Design the last gear of a small hoist's gearbox, which must turn at half the speed of its pinion. The pinion has 18 teeth of module 0.8 at 20 degrees, 21.6 mm away. Taking the gear's top face as zero, the pinion's teeth reach from +0.3 to −9.1. The gear slides onto an 8 mm shaft with a 2 mm wide key, 8 long, standing 0.8 mm proud. A shoulder stops it at the top, and a retaining ring stops it 10.3 mm below at the lowest. A worm 11.2 mm across lies underneath, its axis level at −11.1 and its end 8 mm from the gear's axis. A blocked drum brings 2.9 N m. The gear runs in grease, both ways, and 20,000 are needed a year.

Half the speed of 18 teeth means 36, with a pitch radius of 14.4 mm. The worm's crest lies 5.5 mm below the top face, so the toothed disc can't be as deep as the shaft allows. I make it 4.5 mm wide. Even when the gear drops onto its ring, 0.7 mm is left over the worm.

The key needs more length than that, so a hub 13 mm across carries on for 5.5 mm. It passes the worm's end with 1.5 mm to spare and leaves 1.5 mm of wall outside the keyway.

Teeth, hub and keyway all run straight along the axis, so the gear can be pressed from steel powder in one stroke. At this volume that beats hobbing and broaching. It is then hardened and its bore ground. The tooth force is 2.9/0.0144 = 201 N, which bends the teeth at about 150 MPa.

The model, in FreeCAD:

```python
"""Output gear."""

import math
import FreeCAD as App
import Part
from FreeCAD import Vector

ROOT_R = 0.5  # fillet where the hub meets the toothed disc
LEAD_IN = 0.3
RUN = 0.03
MODULE, PRESSURE_ANGLE, BACKLASH = 0.8, 20, 0.05  # thinning of each tooth
GEAR_TEETH = 36
GEAR_W, GEAR_HUB_D, GEAR_HUB_L = 4.5, 13, 5.5  # its teeth pass clear over the worm when it rests on its circlip
KEY_W = 2
KEY_WAY = 1
SHAFT_D = 8
WORM_LEAD = math.pi * MODULE


def gear_outline(teeth):
    """Involute teeth, one of them on +x."""
    pitch_r = MODULE * teeth / 2
    base_r, tip_r, root_r = pitch_r * math.cos(math.radians(PRESSURE_ANGLE)), pitch_r + MODULE, pitch_r - 1.25 * MODULE

    def involute(r):
        angle = math.acos(min(base_r / r, 1))
        return math.tan(angle) - angle

    def at(r, middle, side):
        angle = middle + side * ((WORM_LEAD / 2 - BACKLASH) / (2 * pitch_r) + involute(pitch_r) - involute(r))
        return Vector(r * math.cos(angle), r * math.sin(angle), 0)

    start_r = max(base_r, root_r)
    radii = [start_r + (tip_r - start_r) * share for share in (0, 0.1, 0.3, 0.6, 1)]
    step = 2 * math.pi / teeth

    def flank(middle, side):
        """The edges of one side of a tooth, from root to tip."""
        edges = []
        if start_r > root_r:
            edges.append(Part.LineSegment(at(root_r, middle, side), at(start_r, middle, side)).toShape())
        curve = Part.BSplineCurve()
        curve.interpolate([at(r, middle, side) for r in radii])
        edges.append(curve.toShape())
        return edges

    outline = []
    for middle in (k * step for k in range(teeth)):
        outline += flank(middle, -1)
        outline.append(Part.Arc(at(tip_r, middle, -1), at(tip_r, middle, 0), at(tip_r, middle, 1)).toShape())
        outline += reversed(flank(middle, 1))
        outline.append(Part.Arc(at(root_r, middle, 1), at(root_r, middle + step / 2, 0), at(root_r, middle + step, -1)).toShape())
    return Part.Face(Part.Wire(outline))


def gear_keyway(length):
    """The keyway on the -y side of the bore, with rounded corners."""
    width, reach = KEY_W + RUN, SHAFT_D / 2 + KEY_WAY
    slot = Part.makeBox(width, reach, length, Vector(-width / 2, -reach, -length))
    corners = [
        e for e in slot.Edges
        if abs(e.CenterOfMass.y + reach) < 1e-6 and abs(abs(e.CenterOfMass.x) - width / 2) < 1e-6
    ]
    return slot.makeFillet(0.2, corners)


length = GEAR_W + GEAR_HUB_L

gear = gear_outline(GEAR_TEETH).extrude(Vector(0, 0, -GEAR_W))
hub = Part.makeCylinder(GEAR_HUB_D / 2, GEAR_HUB_L, Vector(0, 0, -length))
gear = gear.fuse(hub).removeSplitter()
hub_root = [
    e for e in gear.Edges
    if isinstance(e.Curve, Part.Circle)
    and abs(e.Curve.Radius - GEAR_HUB_D / 2) < 1e-6
    and abs(e.CenterOfMass.z + GEAR_W) < 1e-6
]
gear = gear.makeFillet(ROOT_R, hub_root)

# the bore and its lead-in are turned so that their seams fall in the keyway
bore = Part.makeCylinder(SHAFT_D / 2, length, Vector(0, 0, -length))
bore.rotate(Vector(0, 0, 0), Vector(0, 0, 1), -90)
lead_in = Part.makeCone(SHAFT_D / 2, SHAFT_D / 2 + LEAD_IN, LEAD_IN, Vector(0, 0, -LEAD_IN))
lead_in.rotate(Vector(0, 0, 0), Vector(0, 0, 1), -90)
gear = gear.cut(bore).cut(gear_keyway(length)).cut(lead_in)

result = gear.removeSplitter()
Part.show(result)
```
